Job: drive a gripper's wedge up and down by 8 mm. The cylinder is an oval of 46 x 34 mm. Heights count from the stop floor in the base cover, where the piston rests when down. That floor is a recess 20 x 18 mm and 1.2 mm deep; the cover's face surrounds it.

The wedge's stem comes from above on the axis. It is 9.94 mm in diameter, ends at 4.5 mm with the piston down, and has an M5 thread in its end. The stem is guided elsewhere, so metal must not rub on the cylinder wall. The upper stop is a 16 mm boss whose face is at 16 mm; the ceiling round it is at 19.7 mm. Air at up to 8 bar pushes either way, with about 1,050 N up and 990 N down, and must not leak past the stem joint. Carry two 4 x 2 mm magnets for optional switches, one above each of the two grooves across the cover's underside, 15.5 mm either side of the axis along the oval's length. We need 100 a year.

The stem does the guiding, so this piston only has to seal and push. I mill it from 7075-T6, 11 mm high, with the skirt 0.25 mm clear of the wall all round. One 2.5 mm O-ring cord in a gland 2.15 mm deep is squeezed 14% and is all that touches.

The top is dished 3 mm inside a 4.75 mm rim. The upper boss enters the dish and stops on its floor at exactly 8 mm of travel, while the rim still has 0.7 mm to the ceiling. Below, a 16 mm foot lands in the cover and holds the skirt 2 mm above the cover's face, so air reaches the underside all round the foot at once.

The stem sits 3.5 mm deep in a 10 mm seat, held by a countersunk M5 from below. A small O-ring groove in that seat shuts the leak through the screw hole. The magnets go into pockets in the underside.

The part in build123d (millimetres):

```python
"""Piston."""

import math
from typing import NamedTuple
from build123d import *

DRILL_POINT = 140
LEAD_IN = 0.3


class Bore(NamedTuple):
    """A drilled hole, with the thread (size, depth) and the counterbore (diameter, depth) at its mouth."""
    d: float
    depth: float
    tap: tuple = None
    seat: tuple = None
    lead: float = LEAD_IN


OVAL_LENGTH = 46
OVAL_WIDTH = 34
STEM_D = 10
STEM_GROOVE_D = 12.4
STEM_GROOVE_WIDTH = 2
COVER_GROOVE_X = 15.5
PISTON_THICK, PISTON_PLAY, PISTON_FOOT_D, PISTON_FOOT = 11, 0.25, 16, 3.2
DISH_RIM, DISH_DEPTH, STEM_SEAT = 5, 3, 3.5
HUB_RING_Z = 6.2  # middle of the groove for the seat's O-ring, which shuts the way through the screw hole
RING_GLAND = 2.15
RING_GROOVE = 3.2
RING_Z = 7
PISTON_CLEAR = 5.5
PISTON_SINK_D = 11.6
MAGNET_D, MAGNET_THICK, MAGNET_PLAY = 4, 2, 0.1  # for magnetic switches, of which none is fitted
SIDES = (1, -1)
Z = Vector(0, 0, 1)
ON_BASE = (Align.CENTER, Align.CENTER, Align.MIN)


def facing(point, normal):
    """A place whose own Z points along normal."""
    return Plane(origin=point, z_dir=normal).location


def outline(points, plane=Plane.XY):
    """A closed sketch through (u, v) or (u, v, corner radius)."""
    with BuildSketch() as sketch:
        with BuildLine():
            Polyline([p[:2] for p in points], close=True)
        make_face()
        for u, v, radius in (p for p in points if len(p) == 3):
            fillet(sketch.vertices().sort_by_distance((u, v, 0))[0], radius)
    return plane * sketch.sketch


def turned(profile):
    """A solid of revolution about Z through (radius, z)."""
    with BuildPart() as part:
        revolve(outline(profile, Plane.XZ), Axis.Z)
    return part.part


def drill(bore, points, normal):
    """Cuts a Bore into the open part at each point of a face that looks along normal."""
    steps = [s for s in (bore.seat, bore.tap) if s]
    if not steps or bore.depth > steps[-1][1]:
        steps.append((bore.d, bore.depth))
    profile, z = [(0, 0)], -bore.lead
    if bore.lead:
        profile.append((steps[0][0] / 2 + bore.lead, 0))
    for d, depth in steps:
        profile += [(d / 2, z), (d / 2, -depth)]
        z = -depth
    profile.append((0, z - bore.d / 2 / math.tan(math.radians(DRILL_POINT / 2))))
    cutter = turned(profile)
    with Locations([facing(p, normal) for p in points]):
        add(cutter, mode=Mode.SUBTRACT)


def oval(grow, z):
    """The cylinder's outline, larger by grow all round."""
    with BuildSketch(Plane.XY.offset(z)) as sketch:
        SlotOverall(OVAL_LENGTH + 2 * grow, OVAL_WIDTH + 2 * grow)
    return sketch.sketch


with BuildPart() as part:
    extrude(oval(-PISTON_PLAY, PISTON_FOOT), PISTON_THICK - PISTON_FOOT)
    chamfer(part.edges().filter_by(Plane.XY), LEAD_IN)
    Cylinder(PISTON_FOOT_D / 2, PISTON_FOOT, align=ON_BASE)
    groove_z = RING_Z - RING_GROOVE / 2
    extrude(oval(0, groove_z) - oval(-RING_GLAND, groove_z), RING_GROOVE, mode=Mode.SUBTRACT)
    extrude(oval(-DISH_RIM, PISTON_THICK), -DISH_DEPTH, mode=Mode.SUBTRACT)
    floor = PISTON_THICK - DISH_DEPTH
    drill(Bore(PISTON_CLEAR, floor, seat=(STEM_D, STEM_SEAT)), [(0, 0, floor)], Z)
    with Locations((0, 0, HUB_RING_Z)):
        Cylinder(STEM_GROOVE_D / 2, STEM_GROOVE_WIDTH, mode=Mode.SUBTRACT)
    drill(Bore(PISTON_CLEAR, floor - STEM_SEAT, lead=(PISTON_SINK_D - PISTON_CLEAR) / 2), [(0, 0, 0)], -Z)
    with Locations([(s * COVER_GROOVE_X, 0, PISTON_FOOT) for s in SIDES]):
        Cylinder((MAGNET_D + MAGNET_PLAY) / 2, MAGNET_THICK + MAGNET_PLAY, align=ON_BASE, mode=Mode.SUBTRACT)

result = part.part
```
